The lower end of a micro servo's output, a hardened 2 mm spindle ground to 1.99 mm, turns at up to 125 rpm with as much as 65 N of side load, and needs a bearing in a moulded plastic boss. The boss has a 3.6 mm hole and ends at a height that we call zero; a sensor's nose fills the hole up to -2.2 mm. A gear on the same spindle has to be carried with its pinion's end 2.15 mm up, inside a 3.1 mm recess that opens at 1.85 mm, while a neighbouring wheel sweeps to within 1.55 mm of the axis between 0.6 and 1.5 mm. Grease is put in once, for life, in 20,000 servos a year.

A slow, loaded and greased journal suits phosphor bronze, turned from bar with seat and bore in one holding so that they run true. The bore is 2 mm over a length of 4.15 mm, and leaves the spindle 0.01 mm of running play. Less its 0.3 mm lead-in, the pressure is 65 / (2 x 3.85) = about 8 MPa, which is modest for bronze.

The seat is 2.1 mm long and stops 0.1 mm above the sensor's nose. It is turned to 3.63 mm, only 0.03 mm over the hole, so as not to split the plastic, and a straight knurl gives it its grip. A flange 4.4 mm across and 0.3 mm thick sets the depth and stays below the passing wheel.

Above it the collar is 2.8 mm across, which clears that wheel by 0.15 mm. It rises to 2.05 mm, enters the gear's recess and carries the pinion with 0.1 mm of end play.

CAD program (CadQuery, mm):

```python
"""Lower bush. Carries the output's spindle; the third gear stands on its collar. The seat is drawn as turned; a straight knurl, raised on it, grips the case.
z = 0 is the bush's lower end, 2.1 mm below the top of the boss. WHEEL_Z, BUSH_Z and BUSH_BOSS_TOP are heights from the underside of the servo's case."""

from math import radians, tan
import cadquery as cq

EDGE_R = 0.2
LEAD_IN = 0.3
WHEEL_Z = [16.55, 17.6, 18.85, 20.4, 22.65]
STUB_SHORT = {1: 0, 2: 0, 3: 0.3, 4: 0}  # the bush's collar enters the third wheel, and centres it until the spindle comes
END_PLAY = 0.1
BUSH_PRESS = 0.03
SPINDLE_D = 2
BUSH_D, BUSH_Z, BUSH_BOSS_TOP, BUSH_FLANGE_D, BUSH_FLANGE, BUSH_COLLAR_D = 3.6, 14.9, 17, 4.4, 0.3, 2.8
PINION_Z = {stage: WHEEL_Z[stage - 1] + short for stage, short in STUB_SHORT.items()}

length = PINION_Z[3] - END_PLAY - BUSH_Z
seat = BUSH_BOSS_TOP - BUSH_Z

result = (
    cq.Workplane("XY")
    .circle((BUSH_D + BUSH_PRESS) / 2)
    .extrude(seat)
    .faces("<Z")
    .edges()
    .chamfer(EDGE_R)
    .faces(">Z")
    .workplane()
    .circle(BUSH_FLANGE_D / 2)
    .extrude(BUSH_FLANGE)
    .faces(">Z")
    .workplane()
    .circle(BUSH_COLLAR_D / 2)
    .extrude(length - seat - BUSH_FLANGE)
    .faces("<Z")
    .workplane()
    .cskHole(SPINDLE_D, SPINDLE_D + 2 * LEAD_IN * tan(radians(30)), 60)
)
```
